A sprung guard hides an oscillating blade and holds the sheet down. This is its sliding body. Heights are from the fixed nose's lower end, with the guard fully out.

- Nose: 34.9 mm in diameter, up to +46. Below it a 28 mm guide stands out to -10.
- Travel: 15 mm up, stopped by the nose.
- Screw-on foot: thread M34 x 1, 7.5 long; its 39 mm top face lies at -17.
- Spring: 39 mm outside, 1.8 wire, resting at +13; 11 to 18 N.
- Stop screw in the nose: head 5.5 mm across at +8.5, out to radius 19.3. It keeps the guard on; without it the guard pulls off.
- Opposite, at +8.5, a rivet (shank 3.97, head 6.04 x 1.2) is pressed in from outside and runs in the nose's slot against turning.
- The whole guard must pass through a 40 mm bore.
- Dust; gripped by hand.
- 400 a year.

A plain sleeve on the nose does most of this job: 35 mm bore, 28 mm long, with 0.1 mm of play. The outside is 39 mm, which gives the spring a 2 mm wall to rest on.

Below, the bore steps in to 29 mm. That shoulder meets the nose after 15 mm and still clears the guide by 0.5 mm all round. The lower end carries the M34 x 1 thread with an undercut, where the wall is 1.75 mm.

A closed slot 5.7 mm wide goes through the wall for the stop screw's head. Its upper end holds the guard at full reach; at the other end 0.6 mm remains, so the shoulder stops the travel and not the screw. Opposite, a flat 6 mm seat 1.4 mm deep takes the rivet's head: its middle lies 0.2 mm below the surface, and its two sides come level with it, since the outside is round.

Knurling covers the upper 17 mm for the fingers. It is turned from 6061 and anodised, since it slides in dust.

CAD program (FreeCAD, mm):

```python
"""Presser cap. z runs up from its lower end, which lies at -23 in the brief's heights with the guard fully out. Names in _Y count from a zero 52 below the nose's lower end."""

import FreeCAD as App
import Part
from FreeCAD import Vector

CAP_HEAD = {3: 5.5, 4: 7, 5: 8.5}


def total(steps):
    return sum(s[1] for s in steps)


# Turned pieces: (diameter, length, chamfer of the outer corners), counted from the lower end
CAP_TRAVEL = 15
SOLE_Y, CAP_D, NOSE_D, GUIDE_D = 21, 39, 35, 28
GLIDE_FOOT_LENGTH = 14
CAP_OUTSIDE = [(34, 4.5, 0.7), (32.5, 1.5, 0.3), (CAP_D, 12.3, 0.3), (CAP_D - 0.4, 0.7, 0.3), (CAP_D, 17, 0.3)]
CAP_INSIDE = [(GUIDE_D + 1, 8, 0.3), (NOSE_D, 28, 0.3)]
CAP_Y = SOLE_Y + GLIDE_FOOT_LENGTH - total(CAP_OUTSIDE[:2])
RIVET_Y = 60.5
RIVET_HOLE = [(6, 1.4), (4, 4.5)]  # diameter, depth from the outside of the cap
CAP_VENT = [(1.5, 3)]
CAP_VENT_Z = 9.5
STOP_Y = RIVET_Y
STOP_SLOT_W = 5.7
STOP_SLOT_FLOOR = 16.5
STOP_SLOT_Z = (STOP_Y - CAP_Y - CAP_TRAVEL - 0.5, STOP_Y - CAP_Y - (STOP_SLOT_W - CAP_HEAD[3]) / 2)


def half_section(outside, inside):
    """Points of a turned piece in the YZ plane, up its outside and down its inside, with the outer corners chamfered."""
    def side(steps):
        return [(Vector(0, s[0] / 2, total(steps[:k + end])), s[2]) for k, s in enumerate(steps) for end in (0, 1)]

    raw = side(outside) + side(inside)[::-1]
    points = []
    for k, (b, edge) in enumerate(raw):
        a, c = raw[k - 1][0], raw[(k + 1) % len(raw)][0]
        back, ahead = (a - b).Length, (c - b).Length
        turn = (b - a).cross(c - b).x
        edge = min(edge, 0.4 * back, 0.4 * ahead)
        if turn > 0 and edge > 0.09:
            points += [b + (a - b) * (edge / back), b + (c - b) * (edge / ahead)]
        else:
            points.append(b)
    return points


def turn(outside, inside):
    """Revolves a turned piece about z."""
    points = half_section(outside, inside)
    face = Part.Face(Part.makePolygon(points + points[:1]))
    return face.revolve(Vector(0, 0, 0), Vector(0, 0, 1), 360)


def drill(shape, steps, z):
    """Cuts a radial hole with its counterbore from the +x side."""
    clear = 1
    for d, depth in steps:
        start = Vector(CAP_D / 2 + clear, 0, z)
        shape = shape.cut(Part.makeCylinder(d / 2, depth + clear, start, Vector(-1, 0, 0)))
    return shape


def side_slot(floor, width, z0, z1):
    """The floor of a round-ended slot along the -x side of a turned piece."""
    r = width / 2
    a, b = Vector(-floor, -r, z0), Vector(-floor, -r, z1)
    c, d = Vector(-floor, r, z1), Vector(-floor, r, z0)
    return Part.Face(Part.Wire([
        Part.LineSegment(a, b).toShape(),
        Part.Arc(b, Vector(-floor, 0, z1 + r), c).toShape(),
        Part.LineSegment(c, d).toShape(),
        Part.Arc(d, Vector(-floor, 0, z0 - r), a).toShape(),
    ]))


cap = turn(CAP_OUTSIDE, CAP_INSIDE)
cap = cap.cut(side_slot(STOP_SLOT_FLOOR, STOP_SLOT_W, *STOP_SLOT_Z).extrude(Vector(-CAP_D / 2, 0, 0)))
cap = drill(cap, RIVET_HOLE, RIVET_Y - CAP_Y)
cap = drill(cap, CAP_VENT, CAP_VENT_Z)

result = cap
Part.show(result)
```
